- Datum: a fixed pin, 11.95 mm across; angles from the line towards the latch, fuse shut.
- The part is the release catch of a drop-out fuse. The fuse link's tail holds it; when the link melts, it must free the holder and start to pull the tail out of the tube.
- It turns on the pin between brass plates 26 mm apart, and has to turn 130 degrees.
- It holds down two steel fingers, each 2 mm thick, 25 mm over their outsides. Their upper edges lie 14 mm above a face through the pin's axis at 40 degrees, 7 to 12 mm out.
- A coil spring on the pin, 18.8 mm across and about 20 mm long, turns it with about 0.6 N·m.
- Tail: bare copper braid, 5 mm. Its steady pull must stay under 44.5 N.
- Weather: rain and frost for years, then one instant movement.
- 3,000 a year.

The catch may wait for years and must then move at once, so rust at its pivot is the main risk. It is 2 mm stainless sheet, laser-cut and bent, with no coating to fill the holes. The 12.4 mm holes leave 0.45 mm on the pin.

A channel suits the job. Two ears, 25 mm over their outsides, line up with the fingers and leave 21 mm inside for the coil. Each ear ends in a hook that reaches 5 mm over its finger. The hooks take the holder's thrust into the pin, which keeps most of it off the tail.

The back of the channel runs up into a 15 mm wide blade. The tail lies in a notch at its tip, about 31 mm up the blade from the pin's axis, so the spring alone pulls it with 0.6 / 0.031 = 19 N. That leaves room under 44.5 N for what the hooks pass on. A 7 mm hole lower down takes the tail back through the blade, so that it isn't shed as the blade flies round.

CAD program (CadQuery, mm):

```python
"""Flipper. The origin is on the pin's axis, midway between the ears. Z runs up the blade, which in place, with the fuse shut,
stands at FLIPPER_ANGLE from the line towards the latch."""

import math

import cadquery as cq


def along(length, angle, left=0):
    """A point (x, z) of the side view: so far along a direction, and so far to the left of it."""
    c, s = math.cos(math.radians(angle)), math.sin(math.radians(angle))
    return length * c - left * s, length * s + left * c


EAR_W = 25
TAIL_D = 5
BRIDGE_ANGLE = 40
FINGER_TIP = 7
FINGER_T = 14
HOOK_GRIP = 5
FLIPPER_ANGLE, FLIPPER_TIP, FLIPPER_T = 112, 33, 2
FLIPPER_W, FLIPPER_EAR, FLIPPER_FOOT, FLIPPER_ROOT, FLIPPER_HOLE = EAR_W, 9.5, 3, 16, 12.4
BLADE_W, BLADE_IN, NOTCH, TAIL_HOLE, TAIL_HOLE_AT = 15, 12.5, 5, 7, 20


def corners(plate, *points):
    """The edges through a plate's thickness at points (x, z) of the side view."""
    return plate.newObject([
        plate.edges("|Y").edges(cq.selectors.NearestToPointSelector((x, -FLIPPER_T / 2, z))).val()
        for x, z in points
    ])


def flange(back, side, thickness):
    """A flange folded inward from the side plate, as far as the middle. Inner radius = thickness."""
    x, y = back + 2 * thickness, side - 2 * thickness  # centre of the bend
    diagonal = math.sqrt(0.5)
    return (
        cq.Workplane("XY", origin=(0, 0, -FLIPPER_FOOT))
        .moveTo(back, 0)
        .lineTo(back, y)
        .threePointArc((x - 2 * thickness * diagonal, y + 2 * thickness * diagonal), (x, side))
        .lineTo(x, side - thickness)
        .threePointArc((x - thickness * diagonal, y + thickness * diagonal), (back + thickness, y))
        .lineTo(back + thickness, 0)
        .close()
        .extrude(FLIPPER_ROOT + FLIPPER_FOOT)
    )


def flipper_ear():
    """The hook holds its finger down, and so keeps most of the holder's thrust off the tail."""
    throat, tip, flange_at = FINGER_TIP - 1, FINGER_TIP + HOOK_GRIP, FLIPPER_T - BLADE_IN
    hook = [along(x, BRIDGE_ANGLE + 90 - FLIPPER_ANGLE, z)
            for x, z in ((throat, 0), (throat, FINGER_T), (tip, FINGER_T), (tip - 1, FINGER_T + 2.5), (2, FINGER_T + 5))]
    ear = (
        cq.Workplane("XZ")
        .polyline([(flange_at, -FLIPPER_FOOT), (0, -FLIPPER_FOOT), *hook, (flange_at, FLIPPER_ROOT)])
        .close()
        .extrude(FLIPPER_T)
    )
    ear = corners(ear, hook[2]).fillet(0.5)
    ear = corners(ear, hook[1], *hook[3:]).fillet(1.5)
    return (
        ear.union(cq.Workplane("XZ").circle(FLIPPER_EAR).extrude(FLIPPER_T))
        .cut(cq.Workplane("XZ").circle(FLIPPER_HOLE / 2).extrude(FLIPPER_T))
    )


def flipper_blade(back):
    """The link's tail goes over the notch in the tip and back through the hole, so that the blade doesn't shed it."""
    root, half = FLIPPER_W / 2 - 2 * FLIPPER_T, BLADE_W / 2
    return (
        cq.Workplane("YZ", origin=(back, 0, 0))
        .polyline([(-root, -FLIPPER_FOOT), (root, -FLIPPER_FOOT), (root, FLIPPER_ROOT), (half, FLIPPER_ROOT + 8),
                   (half, FLIPPER_TIP), (-half, FLIPPER_TIP), (-half, FLIPPER_ROOT + 8), (-root, FLIPPER_ROOT)])
        .close()
        .extrude(FLIPPER_T)
        .edges("|X").filter(lambda edge: edge.Center().z > FLIPPER_ROOT + 1).fillet(2)
        .moveTo(0, FLIPPER_TIP).slot2D(2 * NOTCH, TAIL_D + 1, 90).extrude(FLIPPER_T, combine="cut")
        .moveTo(0, TAIL_HOLE_AT).circle(TAIL_HOLE / 2).extrude(FLIPPER_T, combine="cut")
    )


side, back = FLIPPER_W / 2, -BLADE_IN - FLIPPER_T
result = (
    flipper_ear()
    .translate((0, side, 0))
    .union(flange(back, side, FLIPPER_T))
    .mirror("XZ", union=True)
    .union(flipper_blade(back))
)
```
